At the lower end of a soap pump's plunger, this part closes the outlet, takes the return spring and steadies the plunger. Depths count from the bottle neck's top, with the pump raised.

It is pressed into the stem's 5.2 mm socket, which runs from 3.2 mm deep to 4 mm above the datum and narrows to 5 mm at the top, with a groove 2 mm above the datum. Below the socket the stem's foot is bored out to 7.5 mm, down to its end at 5.5 mm depth. Soap must pass up the same socket. A soft ring with a 5.7 mm hole seats on it at 10 mm depth, on a circle 6.3 to 7.9 mm across.

The spring, 8.4 mm inside and 10.2 mm outside, stands at 47.3 mm and needs 36 mm of length; it pushes with 7.7 to 18.7 N. The barrel's bore is 12.3 mm, narrowing to 12.2 mm. With the plunger locked 20 mm down, the part must hold a 4 mm ball, centred at 50.5 mm, through a 3.7 mm opening. 300,000 a year.

Soap has to get past a shank that also grips, so the shank is three fins, 1.8 mm thick, with open flutes between them. These pull straight from the mould, where cross holes would need side cores. The fins measure 5.3 mm across, 0.1 mm tight, with a low ring that catches in the socket's groove.

The disc is 10.4 mm wide and 1.3 mm thick: its top is the flat valve seat, and its underside gives the spring its 36 mm. Six riders, 1.5 mm wide, reach out to 12.05 mm and run in the barrel with about 0.2 mm of play, while soap flows between them.

Below, a fluted pin of 8 mm keeps the long spring from buckling. It ends in a 3.2 mm finger, hollowed to the ball's radius, that reaches the ball only when locked. The part is moulded in HDPE, stiffer than the soft ring that seals on it.

CAD program (CadQuery, mm):

```python
"""Piston base. Above the valve disc a fluted shank; below it a fluted pin, which keeps the spring from buckling and ends in the finger."""

from math import atan2, cos, hypot, pi, radians, sin, sqrt, tan
import cadquery as cq

DRAFT = 0.6
HOLD_RING_H = 0.15
FLANK = 30  # of threads and rings
THROAT_D = 2.8
THROAT_Z = -52
SEAT_ANGLE = 35
CAP_TOP = 9.2
SLEEVE_Z = -4.4
LOCK_GAP = 0.3  # left under the head's skirt when the ball is held; it closes if the head is forced
HEAD_SKIRT_Z = 29.5
BASE_RING_Z = 2
STEM_SOCKET_TOP = 4
RING_H = 5.2
RING_WEB_T = 1
RING_WEB_TOP = SLEEVE_Z - (RING_H - RING_WEB_T) / 2
VALVE_Z, VALVE_LIFT, DISC_D, DISC_T = -10, 1, 10.4, 1.3
RIDERS, RIDER_D, RIDER_W = 6, 12.05, 1.5  # they run in the barrel as the plunger's lower bearing
FINS, FIN_T, FLUTED_D, PIN_D, PIN_Z, PIN_LEAD = 3, 1.8, 5.3, 8, -26.3, 2
FINGER_D, FINGER_CUP_D = 3.2, 2.4  # locked, the finger holds the ball on its seat
BALL_D = 4


def slope(height, angle=DRAFT):
    return abs(height) * tan(radians(angle))


BALL_Z = THROAT_Z - THROAT_D / 2 / tan(radians(SEAT_ANGLE)) + BALL_D / 2 / sin(radians(SEAT_ANGLE))
LOCKED = HEAD_SKIRT_Z - CAP_TOP - LOCK_GAP  # screwed down until the finger stands on the ball
STEM_FOOT_Z = RING_WEB_TOP + VALVE_LIFT


def spun(*points):
    """A ring or disc about z, from the corners (radius, height) of its section."""
    return cq.Workplane("XZ").polyline(points).close().revolve(360, (0, 0, 0), (0, 1, 0))


def hold_ring(d, z, height=HOLD_RING_H):
    """A low ring on the diameter d, with a ramp on both sides; a negative height points inward."""
    crest, foot, land = d / 2 + height, d / 2 - height / 8, 0.15
    half = land + abs(crest - foot) / tan(radians(FLANK))
    return spun((foot, z - half), (crest, z - land), (crest, z + land), (foot, z + half))


def base_ring(d):
    return hold_ring(d - 2 * slope(BASE_RING_Z - STEM_FOOT_Z), BASE_RING_Z)


def fin_outline(inset=0):
    """The corners of the fins' common section, drawn in by inset on every side."""
    half, reach = FIN_T / 2 - inset, PIN_D - inset
    tip_r, tip_angle = hypot(reach, half), atan2(half, reach)
    corners = []
    for i in range(FINS):
        middle = 2 * pi * i / FINS
        corners += [
            (r * cos(middle + a), r * sin(middle + a))
            for r, a in ((half / sin(pi / FINS), -pi / FINS), (tip_r, -tip_angle), (tip_r, tip_angle))
        ]
    return corners


under, held_ball = VALVE_Z - DISC_T, BALL_Z + LOCKED
finger_z = held_ball + sqrt(BALL_D**2 - FINGER_CUP_D**2) / 2
shank = [(FLUTED_D / 2 - slope(STEM_SOCKET_TOP - STEM_FOOT_Z), STEM_SOCKET_TOP), (FLUTED_D / 2 + slope(STEM_FOOT_Z - VALVE_Z), VALVE_Z)]
pin = [(PIN_D / 2, under), (PIN_D / 2 - slope(under - PIN_Z), PIN_Z + PIN_LEAD), (FINGER_D / 2 + slope(PIN_Z - finger_z), PIN_Z), (FINGER_D / 2, finger_z)]

# fins, drafted both ways from the valve disc
upper_fins = (
    cq.Workplane("XY", origin=(0, 0, VALVE_Z))
    .polyline(fin_outline())
    .close()
    .extrude(STEM_SOCKET_TOP - VALVE_Z, taper=DRAFT)
)
lower_fins = (
    cq.Workplane("XY", origin=(0, 0, VALVE_Z))
    .polyline(fin_outline())
    .close()
    .workplane(offset=finger_z - VALVE_Z)
    .polyline(fin_outline(slope(finger_z - VALVE_Z)))
    .close()
    .loft()
)
envelope = spun((0, STEM_SOCKET_TOP), *shank, *pin, (0, finger_z)).union(base_ring(FLUTED_D))
base = upper_fins.union(lower_fins).intersect(envelope)

# valve disc with its riders
disc_plane = cq.Workplane("XY", origin=(0, 0, under))
bar = disc_plane.rect(2 * RIDER_D, RIDER_W).extrude(DISC_T)
riders = bar
for i in range(1, RIDERS // 2):
    riders = riders.union(bar.rotate((0, 0, 0), (0, 0, 1), 360 / RIDERS * i))
riders = riders.intersect(disc_plane.circle(RIDER_D / 2).extrude(DISC_T))
disc = disc_plane.circle(DISC_D / 2).extrude(DISC_T).union(riders)

ball = cq.Workplane("XY", origin=(0, 0, held_ball)).sphere(BALL_D / 2)

result = base.union(disc).cut(ball)
```
